The front pulley of a robot's track turns on two ball bearings over a fixed axle. Something must keep the outer bearing from creeping along the axle towards the guard plate.
- The axle is 19.99 mm in diameter and doesn't turn.
- From the bearing's outer face to the guard plate is 29.0 mm.
- The bearing's inner ring stands still and its face ends at 24.8 mm diameter. Everything beyond that turns.
- The guard plate is clamped on the axle's end, and this part must not take that clamping force.
- On a cross slope the belt pushes the pulley sideways with up to 220 N.
- Outdoors, with splashes. 600 a year are needed.

A plain sleeve does this, turned and parted from 6061 bar, which stands the splashes bare. Its length is the one size that matters: 28.8 mm in a 29.0 mm gap. The 0.2 mm of play makes sure that the plate clamps on the axle and never squeezes the bearing.

The bore is 20.2 mm and slips over the axle. The outside is 25 mm, a shade more than the standing ring, but 0.3 mm chamfers bring the end face down to 24.4 mm, so it touches nothing that turns. The face that remains, 20.8 to 24.4 mm, has 128 mm². With 220 N on it that is under 2 MPa, so aluminium is ample. Both ends are alike, and it can't go in the wrong way round.

The part in CadQuery (millimetres):

```python
"""Idler spacer."""

import cadquery as cq

TRACK_IN = 163
TRACK_W = 85
POCKET_D = 101
MAIN_BEARING = (20, 42, 12)
METAL_GRIP = 0.02
MAIN_SEAT = MAIN_BEARING[1] - METAL_GRIP
END_PLAY = 0.2
IDLER_INSIDE = [(POCKET_D, 24), (MAIN_SEAT, 36), (36, 49), (MAIN_SEAT, 61), (POCKET_D, TRACK_W)]
OUTER_X = 253
IDLER_SPACER = (25, 20.2, OUTER_X - TRACK_IN - IDLER_INSIDE[3][1] - END_PLAY)


def sleeve(outer, bore, length, lead=0.3):
    return (
        cq.Workplane("XY")
        .circle(outer / 2)
        .circle(bore / 2)
        .extrude(length)
        .edges("%CIRCLE")
        .chamfer(lead)
    )


result = sleeve(*IDLER_SPACER)
```
